One piece has to latch a drive cage into its bracket, draw it home and serve as its carrying handle. Positions are from the pivot with the lever shut: forward is away from the grip, down is toward the bracket's plate.

- Pivots: 6 mm shoulders, 4.5 long, starting 38.2 mm from the middle; 8.3 mm heads.
- Cam pins: 6 mm, 21 down, standing from 40.8 to 45.3 mm off the middle.
- The cage lands 0.7 mm short of home on springs: 44 N at home, 63 N when pressed 0.3 further. It can go 0.4 past home.
- Cage sides: 37.4 mm off the middle, with 1 mm wave washers.
- Bracket walls: 39.8 to 40.8 mm off the middle, cut away within 15.7 of the pivot.
- Cover: top face 8 up, front flanges from 12.5 forward.
- Open at 90°, against 5 mm pins 8 forward and 3.4 up, 2.4 high on the cage.
- Shock 130 N; finger force at most 30 N. 20,000 a year.

Two cams, two arms and a grip in one moulding need no joining, which suits PA6-GF30 at this volume. A slide forms each side.

Each hook's ramp draws 2 mm, enough for the 0.7 mm and some tolerance. The slot then runs concentric with the pivot, so a pull on the cage doesn't open it. A 0.3 mm nib clicks over the pin; passing it takes 63 x (0.36 slope + 0.25 friction) x 24/48 = 19 N at the fingers. In the shock, with the springs' 44 N added, the 6.1 x 3.4 mm neck behind the slot sees about 32 MPa.

The hook runs outside the bracket's wall, but the pivot sits on the cage. A raised inside of 15 mm radius bridges that step within the wall's cut-out, and its heel meets the stop pin.

The hubs are cored, and the arms thin to 1.8 mm. The grip is 3 mm thick, with a 1 mm finger dish, and lies on the cover when shut.

The part in FreeCAD (millimetres):

```python
"""Lever, shut. The origin is midway between its pivots; x points forward and z toward the bracket's plate, so up in this program is down in the list above."""

import FreeCAD as App
import Part
from FreeCAD import Vector
from math import acos, atan2, copysign, cos, degrees, hypot, radians, sin, sqrt, tan

SIDES = (-1, 1)  # near and far
OUT = 60  # beyond every wall
CAGE_HALF = 37.4
COVER_Z = 3
COVER_GAP, COVER_WAIST = (-39, 10.5), 36  # the flanges are cut away for the lever
PIVOT_X = -2
PIVOT_Z = 11
SWING = 90
CAM_R = 21
CAM_PIN_D = 6
CAM_MOUTH, CAM_DWELL, CAM_END, CAM_DRAW = 62, 80, 91, 2  # angles at which ramp, dwell and slot begin and end; the ramp's rise
CAM_PLAY = 0.6  # under the pin; over it the springs that the cage lands on keep the hook pressed on
NIB_R, NIB_H, NIB_ANGLE = 2, 0.3, 85.5  # detent in the hook, which clicks over the pin as the grip lands
CAM_SEAT = CAM_R + CAM_PIN_D / 2
CAM_OUTSIDE, CAM_BACK, CAM_FLANK = 28.5, 108, 52  # the hook's radius; angles of its back, and of the end of the inner flank
HUB_R, HUB_X, HUB_Z, HUB_HEEL = 14.6, (-12, 13), (-5, 10), -9
CHEEK_Y, CHEEK_T, CHEEK_R, DRAFT = 41.3, 3.4, 0.8, 0.6
LEVER_ARM_T, LEVER_ARM_TOP, LEVER_R = 1.8, 6.5, 2.5
CUP_Y, CUP_R, CUP_BOSS = 38.4, 15, 5.7  # the cup's upper half
CUP_END, CUP_CORNER = COVER_GAP[1] - PIVOT_X - 0.7, 39  # its flat side swings up clear of the cover's flange; the angle at which its arc begins
POCKET = [(-12.3, -3), (-3, -3), (0, 1.3), (10.5, 1.3), (10.5, 14), (-7.8, 14)]
POCKET_R, POCKET_DEPTH, BOSS_R = 13, 4.4, 4.4
GRIP_T, GRIP_X, GRIP_HALF, GRIP_ROOT = 3, (-52, -33), 19, (-36, -20)
GRIP_RIM, GRIP_DISH = 2, 1
GRIP_TOP = COVER_Z - PIVOT_Z  # the shut lever lies on the cover
POST_L = 0.8
SHOULDER_D = 6
SHOULDER_L = 4.5
PIVOT_PLAY = 0.2
PIVOT_Y = CAGE_HALF + POST_L + SHOULDER_L
STOP_PIN = (8, -3.4)
STOP_PIN_D = 5


def polar(radius, angle):
    return Vector(radius * cos(radians(angle)), radius * sin(radians(angle)), 0)


def arc(start, end, radius):
    """A level arc that bulges to the left of its way, or to the right if the radius is negative."""
    chord = end - start
    left = Vector(-chord.y, chord.x, 0).normalize()
    rise = abs(radius) - sqrt(radius ** 2 - (chord.Length / 2) ** 2)
    return Part.Arc(start, (start + end) * 0.5 + left * copysign(rise, radius), end).toShape()


def disc(radius):
    return Part.Face(Part.Wire(Part.makeCircle(radius)))


def top_face(solid):
    return max(solid.Faces, key=lambda f: f.CenterOfMass.z)


def rounded(face, radius, *points):
    """The face with its corners nearest to the points rounded."""
    block = face.extrude(Vector(0, 0, -1))
    corners = [min(block.Edges, key=lambda e: (e.CenterOfMass - at + Vector(0, 0, 0.5)).Length) for at in points]
    return top_face(block.makeFillet(radius, corners))


def tapered(face, depth, taper):
    """A solid that narrows downwards from a level face."""
    bottom = face.makeOffset2D(-depth * tan(radians(taper)), 2).Wires[0]
    return Part.makeLoft([face.OuterWire, bottom.translated(Vector(0, 0, -depth))], True, True)


def cheek_outline():
    """A side of the lever: arm, hub and the hook of the cam."""
    seat, flank = CAM_SEAT, CAM_R - CAM_PIN_D / 2 - CAM_PLAY
    foot = GRIP_TOP - GRIP_T
    back = [
        polar(CAM_OUTSIDE, CAM_BACK),
        Vector(HUB_X[0], LEVER_ARM_TOP, 0),
        Vector(GRIP_ROOT[0], LEVER_ARM_TOP, 0),
        Vector(GRIP_ROOT[0], foot, 0),
        Vector(GRIP_ROOT[1], foot, 0),
        Vector(HUB_HEEL, HUB_Z[0], 0),
        *[Vector(HUB_X[1], z, 0) for z in HUB_Z],
        polar(flank, CAM_FLANK),
    ]
    slot_end = polar((seat + flank) / 2, CAM_END) + polar((seat - flank) / 2, CAM_END + 90)
    mouth, tip = polar(seat + CAM_DRAW, CAM_MOUTH), polar(CAM_OUTSIDE, CAM_MOUTH + 1)

    # a round between dwell and ramp touches both arcs from outside
    blend, ramp_r = 3, 2 * seat
    ramp_centre = arc(polar(seat, CAM_DWELL), mouth, ramp_r).Curve.Center
    d = ramp_centre.Length
    turn = acos(((seat + blend) ** 2 + d ** 2 - (ramp_r + blend) ** 2) / (2 * (seat + blend) * d))
    blend_angle = degrees(atan2(ramp_centre.y, ramp_centre.x) + turn)
    blend_centre = polar(seat + blend, blend_angle)
    dwell_start = polar(seat, blend_angle)
    ramp_end = ramp_centre + (blend_centre - ramp_centre) * (ramp_r / (ramp_r + blend))

    wire = Part.Wire(
        Part.makePolygon(back).Edges
        + [
            arc(back[-1], polar(flank, CAM_END), -flank),
            Part.Arc(polar(flank, CAM_END), slot_end, polar(seat, CAM_END)).toShape(),
            arc(polar(seat, CAM_END), dwell_start, seat),  # dwell: a pull on the cage gives no torque
            arc(dwell_start, ramp_end, -blend),
            arc(ramp_end, mouth, ramp_r),  # ramp
            Part.makeLine(mouth, tip),
            arc(tip, back[0], -CAM_OUTSIDE),
        ]
    )
    outline = rounded(Part.Face(wire), LEVER_R, *back[1:-1])
    outline = rounded(outline, 5, back[0])
    outline = rounded(outline, 3, back[-1])
    return rounded(outline, 0.9, tip, mouth)


def cup():
    """The raised inside of a hub: it nests in the bracket's arch, and its heel is the open stop."""
    angle = degrees(atan2(STOP_PIN[1], STOP_PIN[0])) - SWING
    out = polar(1, angle)
    face = out * hypot(*STOP_PIN) + polar(STOP_PIN_D / 2, angle - 90)
    heel = face + out * 1.5
    height = CHEEK_Y - CUP_Y
    points = [
        Vector(-CUP_R, 0, 0),
        Vector(-CUP_R - 0.3, heel.y, 0),
        heel,
        face - out * 5,
        Vector(0, 0, 0),
        Vector(CUP_END, -0.5, 0),
        polar(CUP_R, CUP_CORNER),
    ]
    wire = Part.Wire(Part.makePolygon(points).Edges + [arc(points[-1], points[0], -CUP_R)])
    boss = Part.makeCylinder(CUP_BOSS, height, Vector(0, 0, -height))
    return Part.Face(wire).extrude(Vector(0, 0, -height)).fuse(boss)


def cheek_plane():
    """The near cheek's inner face, leaning out by the draft."""
    return App.Placement(Vector(0, -CHEEK_Y, 0), App.Rotation(Vector(1, 0, 0), 90 + DRAFT))


def cheek():
    """A side of the lever, lying on its inner face."""
    side = cheek_outline().extrude(Vector(0, 0, CHEEK_T))
    side = side.makeFillet(CHEEK_R, top_face(side).Edges)
    nib = Part.makeCylinder(NIB_R, CHEEK_T - CHEEK_R, polar(CAM_SEAT - NIB_H + NIB_R, NIB_ANGLE))
    # the arm is thinner than the hub
    above_arm = Part.makeBox(OUT, OUT, CHEEK_T, Vector(-OUT, LEVER_ARM_TOP + LEVER_R - OUT, LEVER_ARM_T))
    above_arm = above_arm.cut(Part.makeCylinder(HUB_R, CHEEK_T, Vector(0, 0, LEVER_ARM_T)))
    # a pocket cores the hub out
    pocket = Part.Face(Part.makePolygon([Vector(x, y, 0) for x, y in POCKET + POCKET[:1]]))
    pocket = disc(POCKET_R).common(pocket).cut(disc(BOSS_R)).Faces[0]
    pocket = rounded(pocket, 1, *[v.Point for v in pocket.Vertexes])
    core = tapered(pocket, POCKET_DEPTH, 1.5).translated(Vector(0, 0, CHEEK_T))
    return side.fuse(nib).cut(above_arm).fuse(cup()).cut(core).removeSplitter()


lever = cheek()
lever.Placement = cheek_plane()
# the seat of the screw's head runs out at the hub's foot
head_r = BOSS_R + 0.6
left, right = Vector(-head_r, -PIVOT_Y, 0), Vector(head_r, -PIVOT_Y, 0)
down = Vector(0, 0, HUB_Z[0])
seat = Part.Wire([
    Part.Arc(left, Vector(0, -PIVOT_Y, head_r), right).toShape(),
    Part.makeLine(right, right + down),
    Part.Arc(right + down, Vector(0, -PIVOT_Y, HUB_Z[0] - head_r), left + down).toShape(),
    Part.makeLine(left + down, left),
])
lever = lever.cut(Part.Face(seat).extrude(Vector(0, -CHEEK_T, 0)))
lever = lever.cut(Part.makeCylinder((SHOULDER_D + PIVOT_PLAY) / 2, SHOULDER_L, Vector(0, -PIVOT_Y, 0), Vector(0, 1, 0)))
far_side = lever.mirror(Vector(0, 0, 0), Vector(0, 1, 0))

half = [(GRIP_X[0], GRIP_HALF), (GRIP_ROOT[0] + 0.5, CHEEK_Y - 2), (GRIP_ROOT[0] + 0.5, CHEEK_Y + 1), (GRIP_ROOT[1], CHEEK_Y + 1), (GRIP_ROOT[1], CHEEK_Y - 4), (GRIP_X[1], 10)]
outline = [(x, -y) for x, y in half] + half[::-1]
grip = Part.Face(Part.makePolygon([Vector(x, y, GRIP_TOP) for x, y in outline + outline[:1]]))
grip = rounded(grip, 10, *[Vector(x, side * y, GRIP_TOP) for x, y in (half[0], half[-1]) for side in SIDES])
lever = lever.multiFuse([far_side, tapered(grip, GRIP_T, 1)]).removeSplitter()
roots = []
for side in SIDES:
    root = Vector(sum(GRIP_ROOT) / 2, side * CHEEK_Y, GRIP_TOP)
    roots.append(min(lever.Edges, key=lambda e: (e.CenterOfMass - root).Length))
lever = lever.makeFillet(1, roots)

# finger dish
dish = grip.makeOffset2D(-GRIP_RIM).extrude(Vector(0, 0, -GRIP_DISH))
dish = dish.common(Part.makeBox(2 * OUT, 2 * COVER_WAIST, 2 * OUT, Vector(-OUT, -COVER_WAIST, -OUT)))
lever = lever.cut(dish).removeSplitter()

result = lever
Part.show(result)
```
